An air duct ends just short of a removable door, and the gap along its roof must be closed, or warm air returns to the cooler.

- Datum: duct centre line, x right, y toward the door from above the drive wheels' axle, z up from the floor, in mm.
- The duct's roof is a 2 mm plate with its underside at z = 640. Its edge follows the door, 2 mm short of it.
- The duct's sides are 2 mm plates with their outer faces at x = ±160. They run out to y = 282, and their top edges are at z = 637.
- The door's inside is at y = 316 in the middle, with R888 out to x = ±121 and then R98, down to y = 293 at x = ±160. That is at z = 642; at z = 634 it lies 0.5 mm further out. Other seals continue outside x = ±160.
- The door's slots reach up to z = 631 and must stay open.
- The door comes off for service and goes back on by hand.
- Air up to 50 °C. One for each robot, 100 a year.

The seal has to give way each time the door goes on, and spring back when it comes off, so it is soft closed-cell foam. It lies under the roof plate, where 6 mm of thickness ends at z = 634, 3 mm above the slots.

The strip is 15 mm wide. Twelve millimetres lie under the plate as a bonding face. Three stand out beyond its edge: two to bridge the gap, and one to be squeezed against the door. As the door leans, 0.9 mm of that squeeze is left at the plate and 0.5 mm at the strip's underside. More squeeze would only push the door outward.

Both long edges follow the door's curve, so the squeeze is the same from the middle to the ends at x = ±160, where the side seals take over. A curved flat strip in this number is laser-cut from sheet, without a tool.

With plain ends, the strip's two inner corners run into the duct's sides: they overlap by 3 mm in height, over the last 2 mm of each end and up to 6 mm along y. So each of these corners has a notch 3 mm wide, from the inner edge out to y = 283, which clears the side plate by 1 mm. It goes through the full thickness, as the strip is cut flat. Beyond the notch the strip still runs out to x = ±160 and meets the side seals, and nearly 8 mm of its bonding face is left there along y.

The model, in CadQuery:

```python
"""Duct roof lip, with z = 0 on its underside, which lies 634 above the floor."""

import math
import cadquery as cq

WALL = 3  # formed covers
# half, widest, front, rear, r_side, r_front, r_rear, r_nose, r_tail
BODY_PLANS = {
    240: (258, -12, -300, 338, 900, 2000, 900, 20, 110),
    730: (253, -30, -300, 322, 880, 2000, 900, 20, 110),
    1220: (234, -66, -300, 262, 850, 2000, 900, 20, 110),
}
STRIP_BACK = 12.5
CELL_BACK = 220
LINER_T = 2
FOAM_T = 20
BACK_OUT = CELL_BACK + LINER_T
DUCT_Z = (556, 642)
DUCT_HALF = 160
DUCT_Y = BACK_OUT + FOAM_T
DUCT_SEAL_T = 6
DUCT_LIP_W = 14
DUCT_SQUEEZE = 1
DUCT_T = 2
DUCT_SIDE_Y = 282  # the duct's sides end here
DUCT_LIP_PLAY = 1  # between the lip's notches and the duct's sides


def arcs(plan, inset=0.0):
    """Front, nose corner, flank, tail corner and rear of a plan's +x half: centre, radius, first and last angle."""
    half, widest, front_y, rear_y, r_side, r_front, r_rear, r_nose, r_tail = plan
    side = cq.Vector(half - r_side, widest)
    front, rear = cq.Vector(0, front_y + r_front), cq.Vector(0, rear_y - r_rear)

    def corner(end, r_end, r, way):
        a, b, span = r_side - r, r_end - r, end - side
        along = (a * a - b * b + span.Length**2) / (2 * span.Length)
        unit = span.normalized()
        return side + unit * along + cq.Vector(-unit.y, unit.x) * (way * math.sqrt(a * a - along * along))

    nose, tail = corner(front, r_front, r_nose, -1), corner(rear, r_rear, r_tail, 1)
    turns = [-90, *(math.degrees(math.atan2(v.y, v.x)) for v in (nose - front, nose - side, tail - side, tail - rear)), 90]
    radii = (r_front, r_nose, r_side, r_tail, r_rear)
    return [(c, r - inset, a, b) for c, r, a, b in zip((front, nose, side, tail, rear), radii, turns, turns[1:])]


def on_arc(arc, share):
    centre, radius, first, last = arc
    angle = math.radians(first + (last - first) * share)
    return centre + cq.Vector(radius * math.cos(angle), radius * math.sin(angle))


def mirrored(point):
    return cq.Vector(-point.x, point.y, point.z)


def outline(plan, inset=0.0):
    """The whole plan as a closed wire, drawn in by inset."""
    front, *flank, rear = [[on_arc(arc, share) for share in (0, 0.5, 1)] for arc in arcs(plan, inset)]
    left = [[mirrored(p) for p in three[::-1]] for three in flank[::-1]]
    ring = [[mirrored(front[2]), front[0], front[2]], *flank, [rear[0], rear[2], mirrored(rear[0])], *left]
    start = ring[0][0]
    wire = cq.Workplane("XY").moveTo(start.x, start.y)
    for _, middle, end in ring:
        wire = wire.threePointArc(middle, end)
    return wire.close()


FAR = 420


def body_plan(z):
    """The white body's plan at a height, on the parabola through its three sections."""
    weights = [math.prod((z - b) / (a - b) for b in BODY_PLANS if b != a) for a in BODY_PLANS]
    return [sum(w * size for w, size in zip(weights, sizes)) for sizes in zip(*BODY_PLANS.values())]


DUCT_DOOR = list(zip(DUCT_Z, (WALL, STRIP_BACK)))  # the heights of the duct's floor and roof, and how deep the door's inside lies there


def duct_lip(z, inset):
    """A foam strip that closes the gap between a shelf of the duct and the door."""
    plan = body_plan(z)
    notch_x, notch_y = DUCT_HALF - DUCT_T - DUCT_LIP_PLAY, DUCT_SIDE_Y + DUCT_LIP_PLAY  # the inner corners clear the duct's sides
    half = [(notch_x, DUCT_Y), (notch_x, notch_y), (DUCT_HALF, notch_y), (DUCT_HALF, FAR)]
    opening = (
        cq.Workplane("XY")
        .polyline(half + [(-x, y) for x, y in half[::-1]])
        .close()
        .extrude(DUCT_SEAL_T)
    )
    return (
        outline(plan, inset - DUCT_SQUEEZE)
        .extrude(DUCT_SEAL_T)
        .cut(outline(plan, inset + DUCT_LIP_W).extrude(DUCT_SEAL_T))
        .intersect(opening)
    )


result = duct_lip(*DUCT_DOOR[1])
```
